A belt wheel has to be carried from one side only, so that the belt can slip on from the other. You are designing its fixed axle. Each machine has 18, so 7,200 a year.

The datum is the wheel's middle. The supporting plate's face is 12 mm to one side, with a 6.6 mm hole or slot for an M6 screw from behind. The wheel has one sealed bearing, 10 × 22 × 6 mm, centred on the datum; its inner ring is 13.8 mm across. On the plate's side, a retaining ring in the wheel leaves an opening of 14.8 mm round the axle. A cover stands 12.5 mm from the datum on the free side, and is off during fitting.

Allow 250 N across the wheel. The axle must not turn while its screw is tightened, and only its free end can be reached. Dry, dusty air.

At 7,200 a year this should drop off a bar lathe complete, so it is free-cutting steel, zinc plated with the bearing seat masked.

The body is 12 mm across from the plate to the bearing. That passes the wheel's retaining ring and touches only the bearing's inner ring. The load gives 250 × 12 = 3,000 N mm at the plate, or 19 MPa with the M6 thread inside.

The seat is 10 mm with a light sliding fit, as the inner ring stands still. A standard circlip in a groove at +3 mm holds the bearing against the shoulder. The axle ends at +5.5 mm, well short of the cover.

The M6 thread is 11 mm deep from the plate's side. In the free end a 5 mm hexagon socket, 4 mm deep, takes the key that holds the axle against its screw.

The part in CadQuery (millimetres):

```python
"""Idler axle."""

import math
import cadquery as cq

JOURNAL_SLIP = 0.01  # play of a standing inner ring: the middle of g6
BEARINGS = {"626": (6, 19, 6, 10.2), "6900": (10, 22, 6, 13.8), "6001": (12, 28, 8, 17.1), "6002": (15, 32, 9, 20.4), "6805": (25, 37, 7, 28.8)}  # bore, outside, width, inner ring
SHAFT_CLIPS = {8: (0.8, 7.6, 3.2, 1.5), 10: (1, 9.6, 3.3, 1.8), 15: (1, 14.3, 3.6, 2.2), 25: (1.2, 23.9, 4.4, 3)}  # DIN 471: thickness, groove, lug, back
PLATE_X = -12
AXLE_D, AXLE_KEY = 12, (5, 4)  # a hexagon socket holds the axle against its screw


def profile(*corners):
    """A turned section from corners (diameter, z) or (diameter, z, chamfer): up the outside, then down the inside."""
    points = []
    for k, (d, z, *c) in enumerate(corners):
        for other in (corners[k - 1], corners[(k + 1) % len(corners)]) if c else ():
            f = c[0] / math.hypot((other[0] - d) / 2, other[1] - z)
            points.append((d + (other[0] - d) * f, z + (other[1] - z) * f))
        if not c:
            points.append((d, z))
    return points


def turned(section):
    return (
        cq.Workplane("XZ")
        .polyline([(d / 2, z) for d, z in section])
        .close()
        .revolve(360, (0, 0), (0, 1))
    )


def slip(name):
    return BEARINGS[name][0] - JOURNAL_SLIP


def clip_groove(d, z, way=1, fit=0):
    """The four corners of a circlip's groove on a shaft, beside the face at z."""
    t, root = SHAFT_CLIPS[d][:2]
    low, high = sorted((z, z + way * (t + 0.1)))
    return (d + fit, low), (root, low), (root, high), (d + fit, high)


AXLE_TIP, AXLE_TAP = 5.5, 11
AXLE_SECTION = profile((6, PLATE_X), (AXLE_D, PLATE_X, 0.3), (AXLE_D, -3), (slip("6900"), -3), *clip_groove(10, 3, fit=-JOURNAL_SLIP), (slip("6900"), AXLE_TIP, 0.4),
                       (5, AXLE_TIP), (5, PLATE_X + AXLE_TAP), (6, PLATE_X + AXLE_TAP))


def make_idler_axle():
    return turned(AXLE_SECTION).cut(hexagon(AXLE_KEY[0], AXLE_TIP - AXLE_KEY[1], AXLE_TIP))


def hexagon(across_flats, z0, z1):
    return (
        cq.Workplane("XY")
        .workplane(offset=z0)
        .polygon(6, across_flats / math.cos(math.pi / 6))
        .extrude(z1 - z0)
    )


result = make_idler_axle()
```
